Needed: 1,200 blades a year for a sprayer drone's two-bladed folding propellers that turn anticlockwise seen from above, each pair lifting at least 76 N at 3,000 rpm and 150 N at 4,200 rpm. The blade swings on a vertical pivot 30 mm from the rotor's axis, round a plain bush 10 mm outside and 8 mm long that is pressed into it, between two flat washers 27 mm across and 8 mm apart; a block 28 mm wide, whose face is 15 mm from the pivot on the rotor's side, must stop it about 90° either way. The next rotor's axis is 850 mm away and its disc is equally large, and the blade meets chemical mist, sun and grit.

Pull and lift size the root together. The blade weighs about 68 g with its centre 170 mm from the axis, so at 4,200 rpm (440 rad/s) it pulls 0.068 x 0.17 x 440² = 2.2 kN. Beside the eye about 125 mm² carries this, at 18 MPa. Lift bends the same section. The pull holds the blade nearly straight, so that 75 N a blade leaves about 75 x √(6,200 x 570 / 2,240) = 3,000 N mm there, with 6,200 MPa for the stiffness of moist nylon and 570 mm⁴ for the section; on 142 mm³ that is 21 MPa. Glass-filled nylon, good for about 100 MPa when moist, takes the 39 MPa of both, and moulding repeats the twisted shape 1,200 times a year.

The tip is 381 mm from the axis, leaving 88 mm to the next disc. From a third of the radius outward the twist advances about 280 mm a turn. Camber is 4.5% over most of the span, and the edges are at least 1 mm thick measured upright, which is 0.9 mm square to the skin where they slope most, so that they fill.

A solid 8 mm root would sink and hold voids. It is ribbed instead, with walls of about 3 mm that run out into the aerofoil without a step. The neck is 29.6 mm wide, so its flanks meet the block at 90.8°. The heel is cut flat 14 mm from the pivot. The gate sits there, with 1 mm left to the block for its stub.

The model, in build123d:

```python
"""Blade CCW."""

from bisect import bisect
from functools import cache
from math import pi, radians, sin, tan
from build123d import *

BLADE_HOLE = 10
BLADE_ROOT_T, BLADE_ROOT_W, BLADE_NECK_L = 8, 29.6, 16
BLADE_HEEL = 14  # from the pivot to a flat on the root, which keeps the gate's vestige clear of the holder's block
BLADE_RIM, BLADE_RIB, BLADE_RIB_Y, BLADE_WEBS = 3.2, 2.8, 4.4, (3.3, 3.3, 3.3, 3.3, 3.4, 3.8, 7)  # root and neck are ribbed, to keep the walls mouldable
BLADE_NOSE = 0.4  # leading and trailing edges are rounded off, no thinner than 1 along z
BLADE_ROWS = [  # from the pivot: station, leading edge, trailing edge, pitch angle, thickness, camber in %, thickness at the edges
    (12, 13.5, -13.5, 0, 7.8, 0, 7), (22, 14, -14, 0, 7.6, 0, 5.6), (36, 16, -21, 10, 6.2, 1.5, 2.4), (54, 19, -31, 18, 4.5, 3, 1.2),
    (78, 21, -39, 20, 4.3, 4, 1), (112, 22, -38, 17.5, 4, 4.5, 1), (170, 21, -33, 12.5, 3.8, 4.5, 1), (240, 18, -27, 9.5, 3.2, 4.5, 1),
    (300, 15, -22, 8, 2.6, 4.5, 1), (335, 11, -19, 7, 2.1, 4.5, 1), (351, 3, -14, 6.5, 1.7, 4, 1)]


def across(x):
    return Plane.YZ.offset(x)


def blade_stations(count=28):
    """Rows on a smooth curve through the given ones, closest together at root and tip."""
    xs = [row[0] for row in BLADE_ROWS]
    rates = [[(b - a) / (q[0] - p[0]) for a, b in zip(p, q)] for p, q in zip(BLADE_ROWS, BLADE_ROWS[1:])]
    slopes = [rates[0], *([2 * a * b / (a + b) if a * b > 0 else 0 for a, b in zip(p, q)] for p, q in zip(rates, rates[1:])), rates[-1]]
    stations = []
    for i in range(count):
        along = i / (count - 1)
        x = xs[0] + (xs[-1] - xs[0]) * (along - sin(2 * pi * along) / (4 * pi))
        k = min(bisect(xs, x), len(xs) - 1) - 1
        step = xs[k + 1] - xs[k]
        t = (x - xs[k]) / step
        stations.append([(1 + 2 * t) * (1 - t) ** 2 * a + t * (1 - t) ** 2 * step * p + t * t * (3 - 2 * t) * b + t * t * (t - 1) * step * q
                         for a, b, p, q in zip(BLADE_ROWS[k], BLADE_ROWS[k + 1], slopes[k], slopes[k + 1])])
    return stations


def mean_line(station, share):
    """The point (y, z) midway between a section's skins, that share of the chord behind its leading edge."""
    _, lead, trail, angle, _, camber, _ = station
    y = lead + (trail - lead) * share
    return y, y * tan(radians(angle)) + 4 * share * (1 - share) * (lead - trail) * camber / 100


def blade_pockets(hand):
    """The room between four ribs that run from the eye through the neck; the web between them thickens, so that they run out without a step."""
    stations = blade_stations()[:len(BLADE_WEBS)]
    inside, end = BLADE_ROOT_W / 2 - BLADE_RIM, stations[-1][0] - 1
    with BuildPart() as web:
        for x, station, thick in [(-BLADE_ROOT_W / 2, stations[0], BLADE_WEBS[0]), *((s[0], s, t) for s, t in zip(stations, BLADE_WEBS))]:
            with BuildSketch(across(x)):
                with BuildLine():
                    over, under = ([(hand * y, z + side * thick / 2) for y, z in (mean_line(station, share) for share in (0, 0.5, 1))] for side in (1, -1))
                    ThreePointArc(*over) if station[5] else Line(over[0], over[2])
                    Line(over[2], under[2])
                    ThreePointArc(*under[::-1]) if station[5] else Line(under[2], under[0])
                    Line(under[0], over[0])
                make_face()
        loft(ruled=True)
    with BuildPart() as pockets:
        with BuildSketch():
            Circle(inside)
            Rectangle(end, 2 * inside, align=(Align.MIN, Align.CENTER))
            Circle(BLADE_HOLE / 2 + BLADE_RIM, mode=Mode.SUBTRACT)
            with GridLocations(0, 2 * BLADE_RIB_Y, 1, 2):
                Rectangle(2 * end + 2, BLADE_RIB, mode=Mode.SUBTRACT)
            offset(amount=-1)
            offset(amount=1)
        extrude(amount=2 * BLADE_ROOT_T, both=True)
        add(web.part, mode=Mode.SUBTRACT)
    return pockets.part


@cache
def blade(hand):
    """With hand 1 the leading edge faces +y. The root runs out into the aerofoil through a thick neck."""
    with BuildPart() as piece:
        for station in blade_stations():
            x, thick, land = station[0], station[4], station[6]
            def skin(share, side):
                (y, z), swell = mean_line(station, share), 2.6 * share ** 0.5 * (1 - share) * (thick - land)
                return hand * y, z + side * (land + swell) / 2
            def nose(share, way):
                y, z = mean_line(station, share)
                return hand * (y + way * BLADE_NOSE), z
            shares = (0, 0.05, 0.15, 0.33, 0.55, 0.8, 1)
            with BuildSketch(across(x)):
                with BuildLine():
                    Spline(*(skin(s, 1) for s in shares))
                    ThreePointArc(skin(1, 1), nose(1, -1), skin(1, -1))
                    Spline(*(skin(s, -1) for s in shares[::-1]))
                    ThreePointArc(skin(0, -1), nose(0, 1), skin(0, 1))
                make_face()
        loft()
        with BuildSketch():
            Circle(BLADE_ROOT_W / 2)
            Rectangle(BLADE_NECK_L, BLADE_ROOT_W, align=(Align.MIN, Align.CENTER))
            with Locations((-BLADE_HEEL, 0)):
                Rectangle(BLADE_ROOT_W, BLADE_ROOT_W, align=(Align.MAX, Align.CENTER), mode=Mode.SUBTRACT)
        extrude(amount=BLADE_ROOT_T / 2, both=True, taper=1.5)
        add(blade_pockets(hand), mode=Mode.SUBTRACT)
        Cylinder(BLADE_HOLE / 2, 2 * BLADE_ROOT_T, mode=Mode.SUBTRACT)
    return piece.part


result = blade(1)
```
